Two dummy gas tanks hang inside a spacecraft exhibit, each made of two of these halves joined rim to rim, and only their outside is seen when the body is open. A tank hangs from the flat underside of a 6.35 mm deck at a single 4.5 mm hole, countersunk on top for an M4 × 12 screw; around that hole's axis there is room for 45 mm in diameter and 100 mm in depth. It holds no pressure and carries only its own weight. Eight halves a year are needed, and one shape should serve for top and bottom.

The load is under 1 N, so looks, joining and a single shape decide. I turn the half from 6061 bar, which welds.

It is 34 mm across and 42 mm tall, so a pair makes a tank 84 mm long inside the 100 mm allowed. A 28 mm bore, 25 mm deep, leaves a 3 mm wall at the rim, enough to carry a weld round the girth. The end is domed to a 17 mm radius and runs into a 10 mm neck, whose flat top lies against the deck.

The neck is tapped M4, 8 mm deep. The deck's screw reaches 5.65 mm into it. Both halves have the thread, and the lower one simply goes unused. Below the thread a 3 mm hole continues into the bore. Without it the hot air would be shut in and blow through the last of the weld.

The model, in FreeCAD:

```python
"""Helium tank half. Its open rim lies on z = 0, and the neck's flat top, which meets the deck, at z = 42."""

import math
import FreeCAD as App
import Part
from FreeCAD import Vector

HELIUM_D = 34
HELIUM_HALF = 42
HELIUM_DEEP = 25
HELIUM_VENT = 3  # lets the hot air out while the halves are welded
PITCH = 0.7  # coarse M4 thread
Z = Vector(0, 0, 1)

# The half section, with an arc for the dome
shoulder = Vector(HELIUM_D / 2, 0, 20)
neck = Vector(5, 0, 36.25)
chord = neck - shoulder
outward = Vector(0, 1, 0).cross(chord).normalize()
rise = HELIUM_D / 2 - math.sqrt((HELIUM_D / 2) ** 2 - (chord.Length / 2) ** 2)
dome = Part.Arc(shoulder, (shoulder + neck) * 0.5 + outward * rise, neck).toShape()

points = [
    neck,
    Vector(5, 0, HELIUM_HALF - 0.4),
    Vector(4.6, 0, HELIUM_HALF),
    Vector(0, 0, HELIUM_HALF),
    Vector(0, 0, HELIUM_DEEP),
    Vector(14, 0, HELIUM_DEEP),
    Vector(14, 0, 0),
    Vector(HELIUM_D / 2, 0, 0),
    shoulder,
]
section = Part.Wire([dome] + Part.makePolygon(points).Edges)
piece = Part.Face(section).revolve(Vector(0, 0, 0), Z, 360)


def drill(shape, d, depth):
    """Cuts a hole down the axis from the neck's top."""
    return shape.cut(Part.makeCylinder(d / 2, depth + 1, Vector(0, 0, HELIUM_HALF + 1), -Z))


# Blind M4 thread, 8 deep, with the drill that goes first
core = 4 - PITCH
deep = 8 + 2 * PITCH
piece = drill(piece, 4, 8)
piece = drill(piece, core, deep)
piece = piece.cut(Part.makeCone(core / 2, 0, 0.3 * core, Vector(0, 0, HELIUM_HALF - deep), -Z))

# Vent, through into the tank
piece = drill(piece, HELIUM_VENT, HELIUM_HALF - HELIUM_DEEP + 1)

result = piece
Part.show(result)
```
